- Closes the underside of a quadcopter's rotor pod and keeps its gear off the ground in a tilted landing.
- Datum: rotor axis, z up from the floor. Angles run anticlockwise from the arm's outward direction.
- Upper shell: round rim, radius 16.3 mm, at z 52.
- Frame plate: underside z 49.1, 16.8 mm wide where it enters from the arm at 180°. Two ST1.4 screws from below, 11.4 mm from the axis at ±90°.
- Gear: 16.6 mm across, already fitted; the base passes over it. Lowest point z 37.1.
- Motor socket: about 8.5 mm across, 9.45 mm from the axis at 180°, down to z 41.2.
- The ground guard faces 35° and stays above z 15, since skids carry level landings.
- Load: ten times the craft's weight, 11 N upward on one guard.
- 200,000 a year; one mould slide at most.

Two jobs share one moulding here: a shallow bowl that closes the pod, and a loop foot below it. Polypropylene lets the foot give in a bad landing.

The bowl's floor has a 17.2 mm hole, so it passes over the 16.6 mm gear with 0.3 mm all round, and a second opening clears the motor socket. Two wells rise to the frame plate, so the screws clamp solid plastic. A 17 mm gap in the rim straddles the 16.8 mm plate and fixes the foot's direction.

The foot is a curved plate reaching down to z 18.5, well below the gear. It is 2 mm thick at the root and thins to about 1.3 mm above its bottom bar. A window leaves two legs, at least 2 x 5.2 x 1.3 = 14 mm² together, so 11 N gives under 1 MPa in compression. Bending counts for more. The lip's outer edge, where a tilted landing strikes, lies 3.8 mm outside the legs' middle at the window's lower end: 11 x 3.8 = 42 N mm. Taken as two flat strips, the legs have a modulus of 2 x 5.2 x 1.3² / 6 = 2.9 mm³, which gives about 14 MPa. Toward the root the lever grows to about 6 mm, but the legs thicken and the stress gets no higher. Polypropylene yields at about 30 MPa, so the foot holds. Window and slit face one way, which suits a single slide.

The model, in FreeCAD:

```python
"""Pod base A."""

import math
import FreeCAD as App
import Part
from FreeCAD import Vector

WALL, THIN_WALL = 0.9, 0.78  # in ABS and in PP; each ..._ROOM is the inside of the skin listed before it
DRAFT = 0.6  # on bosses, ribs and bores
SLOPE = math.tan(math.radians(DRAFT))
POD_FLOOR = 43
SEAM = 52
POD_R = 16.3
POD_LOWER = [(14.6, POD_FLOOR), (15.8, 47), (POD_R, SEAM)]
POD_LOWER_ROOM = [(14.05, POD_FLOOR + THIN_WALL), (15.03, 47.2), (15.55, SEAM + 1)]
FORK = [(-18, 8.4), (-11.4, 8.4), (-2, 14), (2.7, 14), (2.7, 8.7), (-2.5, 8.7), (-14.6, 3.6)]
FOOT_BOTTOM, FOOT_TURN = 18.5, 35  # turned from the arm toward the nose or tail
FOOT_R_TOP, FOOT_R_BOTTOM, FOOT_WALL, FOOT_LIP = 15.2, 16, 1.2, 1
FOOT_ROOT_WALL = 2
FOOT_HALF_TOP, FOOT_HALF_BOTTOM = 11.6, 9.2
FOOT_WINDOW = [(41, 6.9), (23.5, 4.5)]  # height, half width
FOOT_SLIT = [(46.7, 5.5), (45.5, 5.5)]
FOOT_BAR, FOOT_BAR_R = [(44.6, 6.4), (40, 6.4)], 14.7  # the crossbar lies back between the foot's legs
CLEAR = 1.6
HEAD_ROOM = 3.1
WELL_D = 4.9
POD_SCREWS = [(0, -11.4), (0, 11.4)]
MODULE = 0.3
PINION_TEETH = 9
GEAR_TEETH = 54
MOTOR_X = -MODULE * (PINION_TEETH + GEAR_TEETH) / 2
CARRIER_PLATE = 50
SOCKET_D = 8.3
FORK_HEIGHT = CARRIER_PLATE - WALL
PLAY = 0.2  # of moulded pegs, pilots and slots


def flat(points):
    """A polygon face."""
    return Part.Face(Part.makePolygon(points + [points[0]]))


def barrel(arc):
    """A pod's solid of revolution under an arc of three points."""
    low, middle, high = [Vector(r, 0, z) for r, z in arc]
    side = Part.Arc(low, middle, high).toShape()
    rest = Part.makePolygon([high, Vector(0, 0, high.z), Vector(0, 0, low.z), low])
    profile = Part.Face(Part.Wire([side] + rest.Edges))
    return profile.revolve(Vector(0, 0, 0), Vector(0, 0, 1), 360)


def across_foot(rows, start, radius=0):
    """A prism along the way the foot faces, through two rows of height and half width."""
    (z0, y0), (z1, y1) = rows
    section = flat([Vector(start, y, z) for y, z in ((-y1, z1), (y1, z1), (y0, z0), (-y0, z0))])
    solid = section.extrude(Vector(POD_R + 8, 0, 0))
    if radius:
        solid = solid.makeFillet(radius, [e for e in solid.Edges if e.BoundBox.XLength > 1])
    return solid


def loop_foot():
    """The curved plate under a pod, facing +x, before its window is cut."""
    top, inner = POD_FLOOR + 2, FOOT_R_BOTTOM - FOOT_WALL
    section = [(FOOT_R_TOP - FOOT_ROOT_WALL, top), (inner, FOOT_BOTTOM), (FOOT_R_BOTTOM + FOOT_LIP, FOOT_BOTTOM),
               (FOOT_R_BOTTOM + FOOT_LIP, FOOT_BOTTOM + 1.2), (FOOT_R_BOTTOM - 0.1, FOOT_BOTTOM + 2.4), (FOOT_R_TOP, top)]
    plate = flat([Vector(0, -r, z) for r, z in section]).revolve(Vector(0, 0, 0), Vector(0, 0, 1), 180)
    return plate.common(across_foot([(top + 3, FOOT_HALF_TOP + 0.5), (FOOT_BOTTOM - 0.3, FOOT_HALF_BOTTOM)], 1, 1.8))


def post(d, end, root):
    """An upright boss or core pin, d across at its free end and wider toward its root."""
    height = abs(root - end)
    wide = d + 2 * SLOPE * height
    r_low, r_high = (d / 2, wide / 2) if end < root else (wide / 2, d / 2)
    return Part.makeCone(r_low, r_high, height, Vector(0, 0, min(end, root)))


def pin(d, z0, z1):
    """A plain upright cylinder between two heights."""
    return Part.makeCylinder(d / 2, z1 - z0, Vector(0, 0, z0))


def outline(x0, y0, x1, y1, z, radius):
    """A level rectangle, with rounded corners if a radius is given."""
    if not radius:
        return Part.makePolygon([Vector(x0, y0, z), Vector(x1, y0, z), Vector(x1, y1, z), Vector(x0, y1, z), Vector(x0, y0, z)])
    corners = [(x1 - radius, y1 - radius, 0), (x0 + radius, y1 - radius, 90),
               (x0 + radius, y0 + radius, 180), (x1 - radius, y0 + radius, 270)]
    arcs = [Part.makeCircle(radius, Vector(x, y, z), Vector(0, 0, 1), a, a + 90) for x, y, a in corners]
    edges = []
    for arc, following in zip(arcs, arcs[1:] + arcs[:1]):
        edges += [arc, Part.makeLine(arc.valueAt(arc.LastParameter), following.valueAt(following.FirstParameter))]
    return Part.Wire(edges)


def rib(xs, ys, end, root, radius=0):
    """An upright rib or core, over xs and ys at its free end and wider toward its root."""
    (x0, x1), (y0, y1) = sorted(xs), sorted(ys)
    sections = [outline(x0 - g, y0 - g, x1 + g, y1 + g, z, radius and radius + g)
                for z, g in ((end, 0), (root, SLOPE * abs(root - end)))]
    return Part.makeLoft(sections, True, True)


def span(middle, size):
    return middle - size / 2, middle + size / 2


def at(frame, x, y):
    """A point in a frame."""
    return frame * App.Placement(Vector(x, y, 0), App.Rotation())


def place(shape, placement):
    """A copy of a feature at a place."""
    return shape.transformed(placement.toMatrix())


def pod_base():
    """The bowl under a pod, with its foot toward +x."""
    arm = App.Placement(Vector(0, 0, 0), App.Rotation(Vector(0, 0, 1), -FOOT_TURN))

    room = barrel(POD_LOWER_ROOM)
    for x, y in POD_SCREWS:
        well = rib(span(x, WELL_D), (y - math.copysign(WELL_D / 2, y), 2 * y), FORK_HEIGHT, POD_FLOOR, 2.3)
        room = room.cut(place(well, arm))

    recess = across_foot(FOOT_BAR, 10)
    recess = recess.cut(pin(2 * FOOT_BAR_R, FOOT_BOTTOM, SEAM))
    recess = recess.cut(barrel(POD_LOWER))

    base = barrel(POD_LOWER).fuse(loop_foot()).removeSplitter()
    base = base.cut(room)
    base = base.cut(across_foot(FOOT_WINDOW, 5, 0.8))
    base = base.cut(recess)
    base = base.cut(across_foot(FOOT_SLIT, 10))
    opening = rib((-10, -POD_R - 1), span(0, 2 * FORK[0][1] + PLAY), FORK_HEIGHT - 0.1, SEAM + 1)
    base = base.cut(place(opening, arm))  # opens into the arm, and is clocked by its fork
    base = base.cut(pin(MODULE * (GEAR_TEETH + 2) + 0.4, POD_FLOOR - 1, POD_FLOOR + 1.5))  # passes over the main gear
    base = base.cut(place(post(SOCKET_D + 0.3, POD_FLOOR - 1, POD_FLOOR + 3), at(arm, MOTOR_X, 0)))
    for x, y in POD_SCREWS:
        base = base.cut(place(post(HEAD_ROOM, FORK_HEIGHT - THIN_WALL, POD_FLOOR - 0.3), at(arm, x, y)))
        base = base.cut(place(pin(CLEAR, POD_FLOOR, SEAM), at(arm, x, y)))
    return base.removeSplitter()


result = pod_base()
Part.show(result)
```
